One plate closes the arm clamp of a quadcopter and is also its electronics floor. Datum: frame centre, nose toward −y.

Below lie four 24 mm arms on the diagonals, each lifting 60 N at 322.5 mm. Their roots have open forks 6 mm wide, which clear the M3 screw heads under the centre board pattern. M4 screws rise from below at 32.5 and 67.5 mm on each diagonal and at (±26, 0); they must end in threads here.

Above stand 5 mm posts with M3 screws at (±24, −170.5), (±24, ±66), (±18, 165.5) and (±56.5, ±62). The last four are over the arms, so nothing may stick out below. Camera supports have 12 × 2 mm tabs at (±10.6, −157).

Boards: 30.5 mm M3 pattern at the centre; 30.5 (M3), 25.5 and 20 mm (M2) at y = −115 and 113, with air. A 10 mm buzzer sits at y = −60. M3 threads go on the centre line at y = ±84 and ±146. Allow 20 mm straps along both sides. 400 yearly.

I use 4 mm carbon-epoxy sheet, routed. That thickness holds the 3 mm shank of an M4 press nut, and a countersink about 2 mm deep still leaves half the plate.

The ten clamp nuts sit in 5.4 mm seats with their flanges on top, so the screws pull them tighter into the plate. The four posts above the arms get countersunk screws, sunk 0.2 mm below the face. An arm can then slide out under them.

The plate is 344 mm long. It is 124 mm wide over the arms, where two windows follow the arms' edges, and 77 mm along the bays. There, long slots leave a 4 mm rail on each side for straps. The slots' edges and the plate's whole outline are chamfered 0.4 mm on both faces so that they don't cut webbing. Chamfered slots alone would leave the rails' outer edges sharp, and a strap round a rail bends over those too.

Each bay has eight narrow slots for air among its board holes. The camera tabs get 14 × 2.5 mm slots with round ends, as a cutter leaves them.

CAD program (FreeCAD, mm):

```python
"""Middle plate."""

import math
import FreeCAD as App
import Part
from FreeCAD import Vector

MIDDLE_T = 4
SUNK_HEAD_D = 6.72  # ISO 10642 M3
PRESS_NUT = {3: (4.6, 1.8, 7, 1.2), 4: (5.8, 3, 8, 2)}  # over the knurl, shank length, flange, flange height
M2_HOLE = 2.2
M3_HOLE = 3.2
KNURL_BITE = 0.4
M3_SEAT, M4_SEAT = (round(PRESS_NUT[d][0] - KNURL_BITE, 1) for d in (3, 4))
SINK_DEPTH = 0.2  # a countersunk head lies this far under the face
SINK_D = SUNK_HEAD_D + 2 * SINK_DEPTH
CORNER_R = 1.1  # least inside corner of a routed opening
ARM_ANGLES = (45, 135, 225, 315)
ARM_W = 24
CLAMP_R = (32.5, 67.5)
KEY_SCREW_X = 26
BODY_HALF_W = 62
CLAMP_LOBE_R = 5.5
ARM_EDGE_Y = ARM_W / 2 * math.sqrt(2)  # where an arm's edge crosses the centre line
WINDOW_X, WINDOW_R = (36.5, 53), 2.5
CENTRE_HOLE = 5
STACK = 30.5  # flight controller pattern, M3
ACCESSORY_PITCH = 62  # M3 payload threads
NOSE_POST, REAR_POST, TAIL_POST = (24, -170.5), (24, 66), (18, 165.5)
FRONT_POST = (REAR_POST[0], -REAR_POST[1])
CORNER_POST = (56.5, 62)
EAR_R = 4
NOSE_HALF_W, NOSE_STEP_Y = 27, -143
TAIL_HALF_W, TAIL_STEP_Y, TAIL_CORNER_Y, TAIL_EAR_X = 29, 136.5, 163, 15
RAIL_X, RAIL_FRONT_Y, RAIL_REAR_Y = 38.5, -132, 127.5
RAIL_SLOT_X, RAIL_SLOT_START, RAIL_SLOT_SLANT = (30, 34.5), 70, 3.5
RAIL_SLOT_ENDS = (-134, 129)
OUTLINE_R = 3
STRAP_EDGE = 0.4  # chamfer on both faces, round the outline, the strap slots and the two windows
FLOOR_NOSE_Y, FLOOR_TAIL_Y = -173, 165
NECK_HALF_W, NECK_Y = 30, 62
BAY_Y = (-115, 113)
BAY_PATTERNS = {STACK: M3_HOLE, 25.5: M2_HOLE, 20: M2_HOLE}  # board patterns
BAY_VENTS = {16.7: 21, 11.7: 12.5}  # distance from the bay's centre: length
VENT_W, BAY_PORT_R = 2.2, 6.7
ACCESSORY_Y = 115
BUZZER_Y, BUZZER_D = -60, 10
TAIL_NOTCH_HALF_W = 11
CAMERA_Y, CAMERA_GAP, CAMERA_T = -157, 19.2, 2  # the play of the tabs lets the plates close on a 19 mm micro camera
CAMERA_X = (CAMERA_GAP + CAMERA_T) / 2
TAB_SLOT = (14, 2.5)

# Where the fillets at the nose ears' roots meet the front edge (x) and the sides (y)
EAR_REACH = EAR_R + OUTLINE_R
EAR_ROOT_X = NOSE_POST[0] - math.sqrt(EAR_REACH**2 - (NOSE_POST[1] - FLOOR_NOSE_Y + OUTLINE_R)**2)
EAR_ROOT_Y = NOSE_POST[1] + math.sqrt(EAR_REACH**2 - (NOSE_HALF_W + OUTLINE_R - NOSE_POST[0])**2)


def both_sides(*points):
    return [(side * x, y) for x, y in points for side in (1, -1)]


def on_arms(*radii):
    return [(r * math.cos(math.radians(a)), r * math.sin(math.radians(a))) for r in radii for a in ARM_ANGLES]


FREE_POSTS = both_sides(NOSE_POST, FRONT_POST, REAR_POST, TAIL_POST)
CORNER_POSTS = both_sides(CORNER_POST, (CORNER_POST[0], -CORNER_POST[1]))
POSTS = FREE_POSTS + CORNER_POSTS
KEY_SCREWS = both_sides((KEY_SCREW_X, 0))
CLAMP_SCREWS = on_arms(*CLAMP_R) + KEY_SCREWS
FLOOR_NUTS = [(0, end * ACCESSORY_Y + way * ACCESSORY_PITCH / 2) for end in (-1, 1) for way in (-1, 1)]


def arc(centre, start, end):
    """The shorter arc from start to end."""
    radius = (start - centre).Length
    middle = (start - centre) + (end - centre)
    middle.normalize()
    return Part.Arc(start, centre + middle * radius, end).toShape()


def line(start, end):
    return Part.LineSegment(start, end).toShape()


def rounded(corners):
    """The edges of a loop through corners (x, y, radius); the last one runs back to the first corner."""
    points = [Vector(x, y, 0) for x, y, radius in corners]
    count = len(points)
    arcs, ends = [], []
    for i, (x, y, radius) in enumerate(corners):
        corner = points[i]
        before = points[i - 1] - corner
        after = points[(i + 1) % count] - corner
        before.normalize()
        after.normalize()
        half = before.getAngle(after) / 2
        start = corner + before * (radius / math.tan(half))
        end = corner + after * (radius / math.tan(half))
        ends.append((start, end))
        if radius:
            middle = before + after
            middle.normalize()
            arcs.append(arc(corner + middle * (radius / math.sin(half)), start, end))
        else:
            arcs.append(None)
    edges = []
    for i in range(count):
        if arcs[i]:
            edges.append(arcs[i])
        edges.append(line(ends[i][1], ends[(i + 1) % count][0]))
    return edges


def slab(edges):
    """A solid as thick as the plate, inside a loop of edges."""
    return Part.Face(Part.Wire(edges)).extrude(Vector(0, 0, MIDDLE_T))


def across(half):
    """Corners of the +x half, and their images in x."""
    return half + [(-x, y, r) for x, y, r in reversed(half) if x]


def along(half):
    """Corners of the +y half, and their images in y."""
    return half + [(x, -y, r) for x, y, r in reversed(half) if y]


def pair(corners):
    """An opening on each side of the centre line."""
    return [slab(rounded([(side * x, y, r) for x, y, r in corners])) for side in (1, -1)]


def drill(places, diameter):
    return [Part.makeCylinder(diameter / 2, MIDDLE_T, Vector(x, y, 0)) for x, y in places]


def slot(x, y, length, width, angle):
    """A slot with round ends, centred at x, y."""
    r = width / 2
    reach = length / 2 - r
    shape = slab([
        line(Vector(-reach, -r, 0), Vector(reach, -r, 0)),
        Part.Arc(Vector(reach, -r, 0), Vector(reach + r, 0, 0), Vector(reach, r, 0)).toShape(),
        line(Vector(reach, r, 0), Vector(-reach, r, 0)),
        Part.Arc(Vector(-reach, r, 0), Vector(-reach - r, 0, 0), Vector(-reach, -r, 0)).toShape(),
    ])
    shape.rotate(Vector(0, 0, 0), Vector(0, 0, 1), angle)
    shape.translate(Vector(x, y, 0))
    return shape


def square(pitch, y=0):
    return both_sides((pitch / 2, y + pitch / 2), (pitch / 2, y - pitch / 2))


def rims(part, places, z):
    """The edges of the holes at these places, on the face at z."""
    circles = [e for e in part.Edges if isinstance(e.Curve, Part.Circle)]
    return [e for e in circles if any((e.Curve.Center - Vector(x, y, z)).Length < 0.01 for x, y in places)]


def clamp_lobe(end):
    return (BODY_HALF_W, end * (BODY_HALF_W + ARM_EDGE_Y), CLAMP_LOBE_R)


def clamp_windows():
    return pair(along([(x, x - ARM_EDGE_Y, WINDOW_R) for x in WINDOW_X]))


def deck_nose():
    return [(NOSE_HALF_W, EAR_ROOT_Y, 0), (NOSE_HALF_W, NOSE_STEP_Y, OUTLINE_R), (RAIL_X, RAIL_FRONT_Y, OUTLINE_R)]


def deck_tail():
    ear = (TAIL_POST[0] + EAR_R, TAIL_POST[1] + EAR_R)
    return [(RAIL_X, RAIL_REAR_Y, OUTLINE_R), (TAIL_HALF_W, TAIL_STEP_Y, OUTLINE_R),
            (TAIL_HALF_W, TAIL_CORNER_Y, OUTLINE_R), (*ear, OUTLINE_R), (TAIL_EAR_X, ear[1], OUTLINE_R)]


def nose_ear(side):
    """The edges round a nose post, from the front edge to the side."""
    post = Vector(side * NOSE_POST[0], NOSE_POST[1], 0)
    front = Vector(side * EAR_ROOT_X, FLOOR_NOSE_Y - OUTLINE_R, 0)
    flank = Vector(side * (NOSE_HALF_W + OUTLINE_R), EAR_ROOT_Y, 0)
    start = post + (front - post) * (EAR_R / EAR_REACH)
    end = post + (flank - post) * (EAR_R / EAR_REACH)
    return [arc(front, Vector(front.x, FLOOR_NOSE_Y, 0), start),
            arc(post, start, end),
            arc(flank, end, Vector(side * NOSE_HALF_W, EAR_ROOT_Y, 0))]


def strap_slots():
    """The slots inside the strap rails."""
    inner, outer = RAIL_SLOT_X
    slots = []
    for end in RAIL_SLOT_ENDS:
        start, slant = math.copysign(RAIL_SLOT_START, end), math.copysign(RAIL_SLOT_SLANT, end)
        slots += pair([(x, y, CORNER_R) for x, y in ((inner, start), (outer, start + slant), (outer, end - slant), (inner, end))])
    return slots


def neck(end):
    return [(RAIL_X, end * (NECK_Y + RAIL_X - NECK_HALF_W), OUTLINE_R), (NECK_HALF_W, end * NECK_Y, OUTLINE_R),
            (NECK_HALF_W, end * (NECK_HALF_W + ARM_EDGE_Y), OUTLINE_R), clamp_lobe(end)]


# The loop is left open at the nose, where the ears and the front edge close it
outline = rounded(across([*deck_nose(), *neck(-1), *neck(1)[::-1], *deck_tail(),
                          (TAIL_NOTCH_HALF_W, FLOOR_TAIL_Y, OUTLINE_R)]))[:-1]
outline += nose_ear(-1)[::-1]
outline.append(line(Vector(-EAR_ROOT_X, FLOOR_NOSE_Y, 0), Vector(EAR_ROOT_X, FLOOR_NOSE_Y, 0)))
outline += nose_ear(1)
plate = slab(outline).cut(clamp_windows() + strap_slots())

# A strap round a rail bends over the slot's edges and the outline's
plate = plate.makeChamfer(STRAP_EDGE, [e for e in plate.Edges if e.BoundBox.ZLength < 0.01])

# Slots for the camera supports' tabs
openings = [slot(x, y, *TAB_SLOT, 90) for x, y in both_sides((CAMERA_X, CAMERA_Y))]
openings += drill(CLAMP_SCREWS, M4_SEAT)
openings += drill(FLOOR_NUTS, M3_SEAT)
openings += drill(POSTS + square(STACK), M3_HOLE)
openings += drill([(0, 0)], CENTRE_HOLE)
openings += drill([(0, BUZZER_Y)], BUZZER_D)
for y in BAY_Y:
    for pitch, hole in BAY_PATTERNS.items():
        openings += drill(square(pitch, y), hole)
    for angle in (0, 90, 180, 270):
        c, s = math.cos(math.radians(angle)), math.sin(math.radians(angle))
        openings += drill([(BAY_PORT_R * c, y + BAY_PORT_R * s)], M2_HOLE)
        for distance, length in BAY_VENTS.items():
            openings.append(slot(distance * c, y + distance * s, length, VENT_W, angle + 90))
plate = plate.cut(openings)

# Countersinks for the four standoff screws that lie on the arms
plate = plate.makeChamfer((SINK_D - M3_HOLE) / 2, rims(plate, CORNER_POSTS, 0))

result = plate
Part.show(result)
```
